This shaft joins a robot's drive wheel to its last gear, through the gear case. Lengths run from the floor of the wheel hub's socket toward the gear, in mm.

- Plastic hub: hexagonal socket 8.1 across flats, reaching 2.8 back from zero; round bore of 5.9 from 7.4 to 10.4.
- Sintered bushes, bore 6: from 10.6 to 15.6 and from 23.4 to 28.4.
- Acetal gear: bore 4.92, from 28.5 to 34.1; its mouth at 28.5 is 5.52 wide and narrows to the bore over 0.3. The case's wall is at 34.5.
- Wheel load: up to 40 N at 7.8.
- Torque from gear to hub: 0.32 N m, 0.85 when stalled, both ways.
- It goes in from the wheel's side. Damp floors.
- 600,000 a year.

Torque has to enter a plastic hub and leave a plastic gear, so both ends need more than friction. At the hub I put a hexagonal head, 8 mm across flats and 2.4 mm high, that sinks into the socket. At the gear the shank steps down to 5 mm and is knurled, so it bites as the gear is pressed on.

A smooth seat would be a press of 0.08 mm in acetal, which creeps, and can't be relied on for 0.85 N m. So the seat has a straight knurl of 0.5 mm pitch, rolled up to 5.2 mm over the crests, which bite 0.14 mm deep. At 0.85 N m its 31 crests press on the acetal with 18 MPa, and acetal yields at about 60. The step runs from 28.25 to 28.75, so that the gear comes to rest on it at 28.5 and keeps off the bush. If it began only at the bush's end, at 28.4, it would stand in the gear's mouth and stop the gear about 0.13 mm short of its place. The second bush can spare those 0.15 mm.

Between them the shank is 5.96 mm, which runs in the 6 mm bushes and is a light press in the hub. The wheel's 40 N acts 5.3 mm from the first bush's middle and bends the shank to 10 MPa. The stalled torque twists the knurl's core, 4.74 mm thick, to 41 MPa. Soft steel is ample.

A head on a plain stepped shank is what a heading machine makes: two blows from wire, a trimmed hexagon and a rolled knurl, with hardly any waste. Turning would cut about half of an 8 mm hexagon bar to chips. Zinc plating guards against damp.

The part in build123d (millimetres):

```python
"""Axle. Headed with a hexagon for the hub and knurled for the gear"""

from math import cos, radians, sin, sqrt
from build123d import *

AXLE_AF, AXLE_HEAD, AXLE_SHANK = 8, 2.4, [(2.98, 0), (2.98, 28.25), (2.5, 28.75), (2.5, 29), (2.6, 29.1), (2.6, 33.4), (2.2, 33.8), (0, 33.8)]
KNURL = 31, [(2.37, 0), (2.62, -0.25), (2.62, 0.25)]  # number and section of its grooves; rolled from a 5 mm blank


class Via(tuple):
    """A point that an arc passes between two corners of an outline."""


def polar(r, angle, centre=(0, 0)):
    return centre[0] + r * cos(radians(angle)), centre[1] + r * sin(radians(angle))


def facing_up(wire):
    face = Face(wire)
    return face if face.normal_at().Z > 0 else Face(Wire([e.reversed() for e in wire.order_edges()[::-1]]))


def outline(*points):
    """A flat outline through corners (x, y) or (x, y, radius)."""
    edges, ring = [], [*points, points[0]]
    for k, point in enumerate(points):
        if isinstance(point, Via):
            edges.append(Edge.make_three_point_arc(ring[k - 1][:2], tuple(point), ring[k + 1][:2]))
        elif not isinstance(ring[k + 1], Via):
            edges.append(Edge.make_line(point[:2], ring[k + 1][:2]))
    face = Face(Wire(edges))
    for x, y, radius in (p for p in points if len(p) == 3 and p[2] > 0):
        face = face.fillet_2d(radius, [face.vertices().sort_by_distance((x, y, 0))[0]])
    return facing_up(face.outer_wire())


def hexagon(across_flats):
    return outline(*[polar(across_flats / sqrt(3), 60 * k) for k in range(6)])


def rise(outlines, z0, z1, draft=0, mode=Mode.ADD, on=Plane.XY):
    """Extrudes outlines from z0 to z1 of a plane; with draft they narrow toward z1."""
    faces = [on.location * Pos(0, 0, z0) * (face if z1 > z0 else -face) for face in (outlines if isinstance(outlines, list) else [outlines])]
    return extrude(faces, amount=abs(z1 - z0), taper=draft, mode=mode)


def turned(profile, places=((0, 0),), mode=Mode.ADD):
    """Revolves a profile of (r, z) about an upright axis at each place."""
    solid = revolve(Plane.XZ.location * outline(*profile), Axis.Z, mode=Mode.PRIVATE)
    if mode == Mode.PRIVATE:
        return Pos(*places[0]) * solid
    return add([Pos(*place) * solid for place in places], mode=mode)


with BuildPart() as axle:
    turned([(0, 0), *AXLE_SHANK])
    rise(hexagon(AXLE_AF), 0, -AXLE_HEAD)
    count, groove = KNURL
    rise([Rot(0, 0, 360 * (k + 0.5) / count) * outline(*groove) for k in range(count)], 28.95, 34, mode=Mode.SUBTRACT)

result = axle.part
```
